- Turns the short push of an air cylinder into the long travel of a valve gate, by swinging about 90 degrees inside the vacuum.
- Datum: pivot pin, with the valve shut. The push links' pin is 15.6 mm toward the bore and 15.6 mm below; the toggle links' pin is 80.0 mm toward the bore and 12.9 mm below.
- All pins are 5.96 mm. The pivot bracket's slot and the gaps between the link pairs are 6.3 mm wide.
- From shut, the far end swings downward. The housing's floor is 91.5 mm below the pivot, and a cover plate stands 23.2 mm behind it.
- The push links deliver up to 2.2 kN.
- No lubricant; ultra-high vacuum; bake-out at 200 °C, or at 250 °C with the valve open.
- One per valve, 1,000 a year.

The pin places give arms of 22 and 81 mm, 36 degrees apart. A flat plate joins all three eyes, with no bends or welds to trap gas.

It is 6 mm thick, which leaves 0.15 mm each side in the 6.3 mm slots. The outline runs 6.5 mm around the eye centres, so 3.5 mm of metal surrounds each 6 mm hole. Swung fully open, the short arm's eye then passes the cover plate by about 1.3 mm.

Filling the triangle between the eyes makes the long arm deepest where it bends most. At worst, 2.2 kN on the 22 mm arm is 48.4 Nm, or 598 N at the far pin. That bends the section through the push-link hole at about 85 MPa, well under the proof stress of 316L.

The outline is laser-cut from sheet. The holes are drilled and reamed, because a laser edge is too rough for a turning pin.

The model, in CadQuery:

```python
"""Lever. The origin is the pivot, on one face of the plate, and x runs along the long arm.

With the valve shut, x points toward the bore, 9 degrees below level, and y points down.
PIVOT is the pivot's place from the middle of the bore.
"""

from math import asin, cos, degrees, radians, sin
import cadquery as cq

PIVOT = (211, 27.5)
LEVER = 81
CRANK = 22
CRANK_ANGLE = 45
TOGGLE = 61
OVER = 2
PIN_D = 6
EYE_R = 6.5
LEVER_T = 6
LEVER_ANGLE = degrees(asin(PIVOT[1] / (LEVER + TOGGLE))) - OVER
LEVER_EYES = [(0, 0), (LEVER, 0), (CRANK * cos(radians(CRANK_ANGLE - LEVER_ANGLE)), CRANK * sin(radians(CRANK_ANGLE - LEVER_ANGLE)))]

result = (
    cq.Workplane("XY")
    .polyline(LEVER_EYES)
    .close()
    .offset2D(EYE_R)
    .pushPoints(LEVER_EYES)
    .circle(PIN_D / 2)
    .extrude(LEVER_T)
)
```
